Where a removable hatch meets the lower hull at an aircraft's nose, the two thin edges need a common support. It belongs to the hull, locates the hatch and gives it two screw points.

The datum is the nose tip on the fuselage axis; the seam lies at axis height and runs round the tip. Both shells are 1.4 mm thick. Their inside is half an ellipse, 148.6 mm in radius and 543.6 mm long, starting 1.4 mm behind the tip. A cross frame begins 143.5 mm behind the tip.

The hatch has a screw hole for M4 on each side, 95 mm back and 12 mm above the seam, square to the surface. Each screw pulls with about 35 N in fast flight and is undone often.

There are two fuselages, so 100 a year. Rain can reach the seam.

One band round the inside of the tip supports both sides at once and keeps them in line. It follows a double curve, so I print it in PA12 powder.

The band is 20 mm high. Its lower 10 mm is bonded to the hull and its upper 10 mm locates the hatch. The wall is 1.6 mm, set 0.15 mm inside the shells for glue. It ends 143 mm behind the tip, 0.5 mm clear of the frame.

Screws that are undone often would wear out a thread in nylon. Each screw point therefore has an 11 mm boss with a 5 mm hole for a heat-set M4 insert. The boss reaches 10 mm inward, enough for an insert 8 mm long. It stands square to the surface, as the hatch holes do, and rises above the band because the screw sits 12 mm over the seam.

CAD program (CadQuery, mm):

```python
"""Nose lip. Half is bonded under a shell's rim, and half locates the shell that meets it. It runs round the tip, with a boss on each side. y points aft and z up: the nose tip lies at y = -1095 and the seam at z = 0."""

from math import asin, cos, degrees, hypot, pi, sin
import cadquery as cq

BOND = 0.15  # glue line under a skin
PRINT_WALL = 1.6
FUSE_R = 150
NOSE_Y, NOSE_L = -1095, 545
HULL_WALL = 1.4
LUG_T = 10
LUG_RISE = 12
LIP_H = 10
LIP_BOSS = 11


def nose_point(t, inset):
    """The shell's inner face is an ellipse, and the other lines run parallel to it."""
    a, b, out = FUSE_R - HULL_WALL, NOSE_L - HULL_WALL, HULL_WALL - inset
    size = hypot(b * sin(t), a * cos(t))
    return (a * sin(t) + out * b * sin(t) / size, NOSE_Y + NOSE_L - b * cos(t) - out * a * cos(t) / size)


def nose_body(inset):
    """The solid nose inside a line."""
    a, b, out = FUSE_R - HULL_WALL, NOSE_L - HULL_WALL, HULL_WALL - inset
    turns = [k * pi / 40 for k in range(21)]
    return (
        cq.Workplane("XY")
        .spline(
            [nose_point(t, inset) for t in turns],
            tangents=[(a + out * b / a, 0), (0, b + out * a / b)],
            parameters=turns,
            scale=False,
        )
        .lineTo(0, NOSE_Y + NOSE_L)
        .close()
        .revolve(360, (0, 0), (0, 1))
        .rotate((0, 0, 0), (0, 1, 0), 90)
    )


def crossing(y):
    """Where the nose's outer line reaches y."""
    low, high = 0, pi / 2
    for _ in range(50):
        t = (low + high) / 2
        if nose_point(t, 0)[1] < y:
            low = t
        else:
            high = t
    return nose_point(low, 0)


start, end, y = NOSE_Y, -952, -1000
outer = HULL_WALL + BOND

# The screws enter square to the nose's face, over the rim at +x and at -x
(ax, ay), (bx, by) = crossing(y - 0.5), crossing(y + 0.5)
rise = degrees(asin(2 * LUG_RISE / (ax + bx)))
place = cq.Plane(origin=((ax + bx) / 2, (ay + by) / 2, 0), xDir=(0, 0, 1), normal=(by - ay, ax - bx, 0))

bosses = (
    cq.Workplane(place)
    .circle(LIP_BOSS / 2)
    .extrude(-(outer + LUG_T))
    .rotate((0, 0, 0), (0, 1, 0), -rise)
    .mirror("YZ", union=True)
)
holes = (
    cq.Workplane(place)
    .circle(2.5)  # for a heat-set insert M4
    .extrude(LUG_T + 4, both=True)
    .rotate((0, 0, 0), (0, 1, 0), -rise)
    .mirror("YZ", union=True)
)

lip = (
    cq.Workplane("XY")
    .box(2 * FUSE_R, end - start, 2 * LIP_H, centered=(True, False, True))
    .translate((0, start, 0))
    .cut(nose_body(outer + PRINT_WALL))
    .union(bosses)
    .intersect(nose_body(outer))
    .cut(holes)
)

result = lip
```
